- Fixed to the front of a robot's hinged lid, it is what a sprung bolt on the roof holds down.
- Datum: outer face of lid and roof, which lie flush; x = 0 at the front edge of the lid's opening, forward positive. The lid itself ends at x -0.7.
- Two M3 cap screws from above, at x -13, y ±8.5.
- The bolt is 7 mm wide and slides along x. At rest its nose is at x 1, with its underside 3.05 mm and its top 10 mm above the roof. It retracts 4.5 mm. Its ramp stands 30° to the lid's travel.
- The bolt's housing begins at x 6.
- The lid's seal pushes up with 5.5 N here. It may be pressed at most 0.6 mm past shut.
- Outdoors, worked with gloves; 20 a year.

The lid should shut with a push, so the striker needs a lip that drives the bolt back and then sits under it. Sintered PA12 gives the undercut pocket without a tool and slides well on the bolt.

The block runs from x -21 to 4, which leaves 2 mm to the housing. Its lip ends 3 mm past the bolt's nose and its top is at 3 mm, just under the bolt. A 30° lead-in on its lower edge matches the ramp. With 4.5 mm of travel, the bolt clears the lip by 1.5 mm. The pocket is 9 mm wide, so the lid may sit 1 mm off to either side.

Where the block overhangs the roof, its underside is 0.6 mm up. That step lands before the seal is crushed.

The domed top, 13 mm high, sheds knocks, and the screw heads lie sunk in it.

The part in CadQuery (millimetres):

```python
"""Striker. x runs forward from the roof's rear edge, so the front edge of the lid's opening, the datum, lies at x = 392; z = 0 is the outer face of lid and roof."""

from math import radians, tan
import cadquery as cq

CLEAR = {2.5: 2.9, 3: 3.4, 4: 4.5, 5: 5.5, 6: 6.6, 8: 9}  # screw: clearance hole
LID_END = 392
LID_GAP = 0.7
CATCH_W, CATCH_H, CATCH_SCREW_Y, CATCH_SEAT = 30, 13, 8.5, 4.5
STRIKER, STRIKER_SCREW_X = (371, 396), 379
BOLT = (393, 409)
BOLT_W = 7
BOLT_H = 10
BOLT_PLAY = 0.5
BOLT_RAMP = 30
LIP_H, OVERTRAVEL = 3, 0.6  # the lid can be pressed so far past shut, into its gasket


def box(x0, y0, x1, y1):
    return [(x0, y0), (x1, y0), (x1, y1), (x0, y1)]


def catch_screws(x):
    return [(x, CATCH_SCREW_Y), (x, -CATCH_SCREW_Y)]


def catch_block(start, end, screws):
    return (
        cq.Workplane("YZ", origin=(start, 0, 0))
        .moveTo(CATCH_W / 2, 3)
        .lineTo(CATCH_W / 2, 0)
        .lineTo(-CATCH_W / 2, 0)
        .lineTo(-CATCH_W / 2, 3)
        .threePointArc((0, CATCH_H), (CATCH_W / 2, 3))
        .close()
        .extrude(end - start)
        .copyWorkplane(cq.Workplane("XY", origin=(0, 0, CATCH_H)))
        .pushPoints(screws)
        .cboreHole(CLEAR[3], 6.4, CATCH_H - CATCH_SEAT)
    )


def across_catch(outline, wide):
    return cq.Workplane("XZ").polyline(outline).close().extrude(wide / 2, both=True)


end, wide = STRIKER[1], BOLT_W + 4 * BOLT_PLAY
striker = (
    catch_block(*STRIKER, catch_screws(STRIKER_SCREW_X))
    .cut(across_catch(box(LID_END - LID_GAP, 0, end, OVERTRAVEL), CATCH_W))  # this step lands on the roof
    .cut(across_catch(box(BOLT[0] - 1, LIP_H, end, BOLT_H), wide))  # pocket for the bolt
    .cut(across_catch([(end - 1.5 * tan(radians(BOLT_RAMP)), OVERTRAVEL), (end, OVERTRAVEL), (end, OVERTRAVEL + 1.5)], wide))  # lead-in
)

result = striker
```
